A pinion's shaft sits in the hollow output shaft of a gearbox and is driven by a key. Something must keep it from walking out, and that is this part; 300 a year.

The hollow shaft is 28 mm inside and 45 outside. Take its end face as zero. The pinion's shaft ends 1 mm below it and has an M8 thread, 19 mm deep. At the far end the pinion's own shoulder rests against the hollow shaft. Both turn together, at up to 80 rpm, in both directions. The gearbox housing round the shaft stands still, so nothing may reach beyond 45 mm.

The teeth are straight and give no steady thrust. Allow 2 kN for shocks. The place is dry and closed, and is reached only when the wrist's cable cover is off.

A disc with one hole is enough, turned from C45 bar.

It is 40 mm across: 5.5 mm of its edge, inside a chamfer of 0.5 mm, rests on the hollow shaft all round, except at the keyway, and it stays 2.5 mm inside the shaft's outside, so it cannot rub on the housing. The 9 mm hole passes the M8 screw. Since the pinion's shaft ends 1 mm short, the screw pulls the disc against the hollow shaft and the pinion's shoulder against its other end.

The disc is 4 mm thick. At 2 kN it shears round the 13 mm screw head at only 12 MPa. It does span an open 28 mm bore, though, and the full tension of an M8 screw, over 20 kN, would dish it. The screw is therefore tightened moderately and held with thread-locker.

The part in OpenSCAD (millimetres):

```openscad
// Pinion washer.

$fn = 96;

LEAD = 0.5;  // lead-in chamfer of turned pieces

shaft_d = 40;
bore_d = 9;
length = 4;

// A section of (radius, z) points, to be revolved about Z.
module half_section() {
    shaft_r = shaft_d / 2;
    bore_r = bore_d / 2;
    polygon([
        [shaft_r - LEAD, 0],
        [shaft_r, LEAD],
        [shaft_r, length - LEAD],
        [shaft_r - LEAD, length],
        [bore_r + LEAD, length],
        [bore_r, length - LEAD],
        [bore_r, LEAD],
        [bore_r + LEAD, 0]
    ]);
}

rotate_extrude() half_section();
```
